- 600 a year: the side wall of a small indoor tracked robot, carrying three wheel axles and a gearmotor.
- Datum: floor line under the middle axle; (y to the rear, z up), mm.
- Axles at y −67.5, 0 and 67.5, z 23.3: feet 11 across, pilots 5.6 with flats 4.4 apart facing up and down. The rear one slides 4 back and 1.5 forward.
- Motor at (−29, 63): boss 7, M3 threads 17 apart, level. It enters tilted, shaft end high.
- Deck: z 88.5 to 90, edge notches 10.3 long at y −30, 10, 50.
- Front plate: 1.5 thick, front face through (−56.5, 72.5), leaning back 25°; its tab runs from −8 to 11.5 up the slope.
- Rear tray: tab y 74 to 83, z 57.5 to 59.
- Spare M3 points: (−64, 34), (78, 84), (85.5, 68).
- Peak load: 75 N forward on the rear axle, 25 outboard of the wall's middle.
- Keep 12 above the floor.

The rear axle's load sets the thickness. 75 N at 25 mm bends the wall sideways by 1,870 N mm. I make the rear arm 23 mm deep, from z 14 to 37, and the axle's slot takes 4.6 of that. In 2 mm sheet this gives 12.3 mm³ and about 150 MPa. In 1.5 mm it would be 270, above the 215 at which stainless 304 yields.

The plate is laser-cut and tumbled. Edge notches for the front plate and tray have 0.15 mm at each end of their tabs, and three 10 mm tabs rise into the deck. All are welded.

The axle holes have flats, so an axle can't turn while its screws are tightened; the rear hole is stretched by 5.5 mm. The motor's boss hole is 7.2 mm wide and 2 mm longer upward, for the tilted shaft. The lobe round the spare hole at the front runs into the edge with 3 mm radii, because that edge carries the track's pull in reverse. Windows take out weight between the load paths.

The part in FreeCAD (millimetres):

```python
"""Side plate, drawn flat from the brief's datum: x here is the brief's y, y is its z, and the thickness lies along z."""

import math

import FreeCAD as App
import Part
from FreeCAD import Vector

SHEET = 1.5  # deck, truss plate (the brief's front plate) and tray
SIDE_T = 2  # the side plates, whose rear arms carry the tracks' pull
DECK_TOP = 90
TAB_PLAY = 0.15  # at each end of a tab
WHEEL_STEP = 67.5
SPROCKET_Y, SPROCKET_Z = -29, 63
M3_CLEAR = 3.4
HOLE, SLOT_W = M3_CLEAR, 3.2  # holes and slots for the owner's M3 screws, ISO 273 medium and fine
DECK_UNDER = DECK_TOP - SHEET
KNUCKLE_R = 1.8
GROUSER_H = 3.2
WHEEL_D = 37
WHEEL_SINK = 0.2  # of a wheel's rim into an opening of the track
WHEEL_Z = GROUSER_H + KNUCKLE_R + WHEEL_D / 2 - WHEEL_SINK
WHEEL_YS = (-WHEEL_STEP, 0, WHEEL_STEP)
PILOT_D = 5.6
PILOT_AF = 4.4
KEY_PLAY = 0.2  # of a round with flats in its cut hole
TAKE_UP, LET_OUT = 4, 1.5  # the rear axle slides back and forward; together that is 10.6 of track, more than a link
BOSS_HOLE = 7.2
MOTOR_HOLES = 17
BOSS_ROOM = 2  # above the boss, for the shaft of a motor that goes in tilted
DECK_REAR = 71
DECK_TABS, DECK_TAB_L = (-30, 10, 50), 10
LEAN = 25
TRUSS_Y, TRUSS_Z = -56.5, 72.5
TRUSS_CORNER = -17
TRUSS_TOP = (DECK_UNDER - TRUSS_Z) / math.cos(math.radians(LEAN))  # the deck's front lies on it
TRUSS_TAB = (-8, 11.5)
TRAY_UNDER = 57.5
TRAY_TAB = (74, 83)
RAIL_R, LOBE_R = 6.3, 4.2
EAR_LOBES = ((78, 84), (85.5, 68))
SPARE_AXLE = (-64, 34)
EAR = ((DECK_REAR, DECK_UNDER, 0), (74, 86.5, 0), (82, 81.5, 0), (85, 78.5, 1), (85, TRAY_UNDER, 0),
       (71, TRAY_UNDER, 1), (62.7, 71, 1), (62.7, 76, 1), (59.5, 79, 1), (47.5, 79, 2))
RAIL_BOTTOM = WHEEL_Z - RAIL_R
ARM_END, ARM_TOP, ARM_BOTTOM = 80, 37, 14  # the rear arm keeps its section past the axle's slot
REAR_ARM = ((4.5, 55.5, 5), (52, ARM_TOP, 20), (ARM_END, ARM_TOP, 12), (ARM_END, ARM_BOTTOM, 9), (62, ARM_BOTTOM, 8), (56, RAIL_BOTTOM, 8))
PROW = ((-70, 28.5, 0), (-65, 34.5, 0), (-61, 34, 0), (-54, 48.5, 4))
LOBE_BLEND = 3  # from the spare axle's lobe into the prow, which carries the track's pull in reverse
SIDE_WINDOWS = (
    ((-10, 59.5, 1.5), (37, 80, 1.3), (-7, 80, 1), (-10, 77, 1)),
    ((67, 73, 0.8), (79.5, 68.5, 0.8), (79.5, 79, 0.8)),
    ((-41, 76, 1), (-20, 76, 1), (-23, 80, 1), (-38, 80, 1)),
    ((-54, 24.5, 2), (-41, 24.5, 2), (-36, 29, 2), (-32, 44.5, 2.5), (-43.5, 44.5, 4)),
    ((-29.5, 24.5, 1.5), (-9, 24.5, 4), (-9, 46, 2), (-17, 46, 2), (-27, 33, 2)),
    ((15, 27, 5), (31, 27, 3), (31, 34, 3), (15, 40, 4)),
    ((38, 26.5, 2), (54, 26.5, 1), (38, 32.5, 2)),
)
SIDE_SLOTS = ((49.5, 83.5, 26.5, 0), (-50.5, 69, 18.5, 90 - LEAN))
SIDE_HOLES = ((-12, 83.5), (-32, 22), (-48.5, 50.5), SPARE_AXLE, *EAR_LOBES)


def prism(edges):
    """The closed outline, as thick as the plate."""
    wire = Part.Wire(Part.sortEdges(edges)[0])
    return Part.Face(wire).extrude(Vector(0, 0, SIDE_T))


def rounded(corners):
    """A polygon from (x, y, corner radius)."""
    points = [Vector(x, y, 0) for x, y, radius in corners]
    edges, ends = [], []
    for i, (x, y, radius) in enumerate(corners):
        corner = points[i]
        if not radius:
            ends.append((corner, corner))
            continue
        back = (points[i - 1] - corner).normalize()
        ahead = (points[(i + 1) % len(points)] - corner).normalize()
        half = back.getAngle(ahead) / 2
        start = corner + back * (radius / math.tan(half))
        end = corner + ahead * (radius / math.tan(half))
        middle = corner + (back + ahead).normalize() * (radius / math.sin(half) - radius)
        edges.append(Part.Arc(start, middle, end).toShape())
        ends.append((start, end))
    for i in range(len(ends)):
        edges.append(Part.makeLine(ends[i - 1][1], ends[i][0]))
    return prism(edges)


def slot(travel, d, across):
    """A round drawn out along x, with its sides so far apart along y."""
    r, a = d / 2, across / 2
    x = travel / 2 + math.sqrt(r * r - a * a)
    tip = travel / 2 + r
    p1, p2, p3, p4 = Vector(x, -a, 0), Vector(x, a, 0), Vector(-x, a, 0), Vector(-x, -a, 0)
    return prism([
        Part.Arc(p1, Vector(tip, 0, 0), p2).toShape(),
        Part.makeLine(p2, p3),
        Part.Arc(p3, Vector(-tip, 0, 0), p4).toShape(),
        Part.makeLine(p4, p1),
    ])


def keyed_hole(d, across, travel=0):
    """The hole for a round with two flats that face along y; the round may slide so far along x."""
    return slot(travel, d + KEY_PLAY, across + KEY_PLAY)


def bar(length, width):
    """A box centred on the z axis."""
    return Part.makeBox(length, width, SIDE_T, Vector(-length / 2, -width / 2, 0))


def disc(r, x, y):
    return Part.makeCylinder(r, SIDE_T, Vector(x, y, 0))


def placed(shape, x, y, angle=0):
    """A copy of the shape, turned about z and then moved."""
    return shape.rotated(Vector(0, 0, 0), Vector(0, 0, 1), angle).translated(Vector(x, y, 0))


def on_slope(up):
    """(y, z) of a place on the truss plate's front face."""
    s, c = math.sin(math.radians(LEAN)), math.cos(math.radians(LEAN))
    return TRUSS_Y + up * s, TRUSS_Z + up * c


pilot_hole, pilot_slot = (keyed_hole(PILOT_D, PILOT_AF, travel) for travel in (0, TAKE_UP + LET_OUT))

plate = rounded([(*on_slope(TRUSS_TOP), 0), *EAR, *REAR_ARM, (-WHEEL_STEP, RAIL_BOTTOM, 0), *PROW, (*on_slope(TRUSS_CORNER), 0)])
lobes = [disc(RAIL_R, -WHEEL_STEP, WHEEL_Z), disc(LOBE_R, *SPARE_AXLE)]
# the ear's lobes point down, which puts their seams inside the ear
lobes += [Part.makeCylinder(LOBE_R, SIDE_T, Vector(y, z, SIDE_T), Vector(0, 0, -1)) for y, z in EAR_LOBES]
plate = plate.multiFuse(lobes).removeSplitter()

# the two upright edges where the spare axle's lobe meets the prow
axle = Vector(*SPARE_AXLE, SIDE_T / 2)
upright = [e for e in plate.Edges if abs(e.CenterOfMass.z - SIDE_T / 2) < 1e-4]
upright.sort(key=lambda e: e.CenterOfMass.distanceToPoint(axle))
plate = plate.makeFillet(LOBE_BLEND, upright[:2])

tabs = [placed(bar(DECK_TAB_L, 2 * SHEET), y, DECK_UNDER) for y in DECK_TABS]
plate = plate.multiFuse(tabs).removeSplitter()

cuts = [
    placed(bar(TRUSS_TAB[1] - TRUSS_TAB[0] + 2 * TAB_PLAY, 2 * SHEET), *on_slope(sum(TRUSS_TAB) / 2), 90 - LEAN),
    placed(bar(TRAY_TAB[1] - TRAY_TAB[0] + 2 * TAB_PLAY, 2 * SHEET), sum(TRAY_TAB) / 2, TRAY_UNDER),
]
cuts += [rounded(window) for window in SIDE_WINDOWS]
cuts += [placed(slot(length - SLOT_W, SLOT_W, SLOT_W), y, z, angle) for y, z, length, angle in SIDE_SLOTS]
cuts += [disc(HOLE / 2, y, z) for y, z in SIDE_HOLES]
cuts += [placed(pilot_hole, y, WHEEL_Z) for y in WHEEL_YS[:-1]]
cuts.append(placed(pilot_slot, WHEEL_STEP + (TAKE_UP - LET_OUT) / 2, WHEEL_Z))
cuts.append(placed(slot(BOSS_ROOM, BOSS_HOLE, BOSS_HOLE), SPROCKET_Y, SPROCKET_Z + BOSS_ROOM / 2, 90))
cuts += [disc(M3_CLEAR / 2, SPROCKET_Y + side * MOTOR_HOLES / 2, SPROCKET_Z) for side in (-1, 1)]

result = plate.cut(cuts).removeSplitter()
Part.show(result)
```
